A camera's head stands on an ABS neck that turns in a nylon seat. This part lies between them. It carries the head and must let it turn 180 degrees each way from straight ahead, with firm stops.

Heights are from the seat's top face, angles from the rear.
- Neck: journal 21.2 mm across; flat shoulder at 2.0, out to a radius of 12.4; collar underside at 3.6. Between shoulder and collar a hub fills a radius of 12.6. A lug at the front, 24 degrees wide, spans radii 11.4 to 14.9 and heights 2.0 to 3.6.
- Seat: two lugs, each 24 degrees wide, centred 48 degrees either side of the rear, radii 12.9 to 14.9, 1.7 high.
- Surrounding opening: radius 15.5.
- Load: 1.4 N of weight; a hand's twist of 0.3 N m at the stops. The motor has 25 mN m.
- It runs dry or lightly greased, indoors.

The neck's lug passes above the seat's lugs, so the two can't meet. The washer has to link them, and that gives the full circle. It carries one lug at the rear, 24 degrees wide. The neck turns 180 - 24 = 156 degrees before it touches this lug, then pushes it through the 24 degrees of gap to a lug of the seat. That makes 180.

The ring is 2 mm thick, 21.5 inside and 24.8 outside, so it turns freely on the journal. The lug reaches out to 14.9 and up to 3.3, which leaves 0.3 under the collar. Its upper part starts at a radius of 12.9, clear of the neck's hub.

A twist of 0.3 N m puts 22 N on the lug. The neck touches it over 2 x 1.3 mm, at 8 MPa.

I choose acetal because it slides well on both ABS and nylon. With a friction of 0.25 the head's weight costs 4 mN m. The shape is flat on one side and moulds between two plates.

The part in build123d (millimetres):

```python
"""Thrust washer. Carries the head. The neck's lug takes the washer's lug along, until that meets one of the seat's."""

import math
from build123d import *

RUN = 0.15
COLLAR_UNDER = 108
JOURNAL_R = 10.6
THRUST_Z = 106.4
THRUST_R = 12.4
WASHER_T = 2
SEAT_TOP = THRUST_Z - WASHER_T
STOP_R, STOP_LUG, STOP_GAP = (12.9, 14.9), 24, 0.3  # the stop lugs: radii, degrees of arc, play


def polar(radius, degrees):
    return radius * math.cos(math.radians(degrees)), radius * math.sin(math.radians(degrees))


def stop_lug(angle, z0, z1, inner=STOP_R[0]):
    """A piece of a ring, with its middle at that angle."""
    with BuildPart() as lug:
        with BuildSketch(Plane.XY.offset(z0)):
            Circle(STOP_R[1])
            Circle(inner, mode=Mode.SUBTRACT)
            Polygon((0, 0), polar(2 * STOP_R[1], angle - STOP_LUG / 2), polar(2 * STOP_R[1], angle + STOP_LUG / 2), align=None, mode=Mode.INTERSECT)
        extrude(amount=z1 - z0)
    return lug.part


with BuildPart() as washer:
    with BuildSketch():
        Circle(THRUST_R)
        Circle(JOURNAL_R + RUN, mode=Mode.SUBTRACT)
    extrude(amount=WASHER_T)
    add(stop_lug(90, 0, WASHER_T, THRUST_R - 1))
    add(stop_lug(90, WASHER_T, COLLAR_UNDER - STOP_GAP - SEAT_TOP))

result = washer.part
```
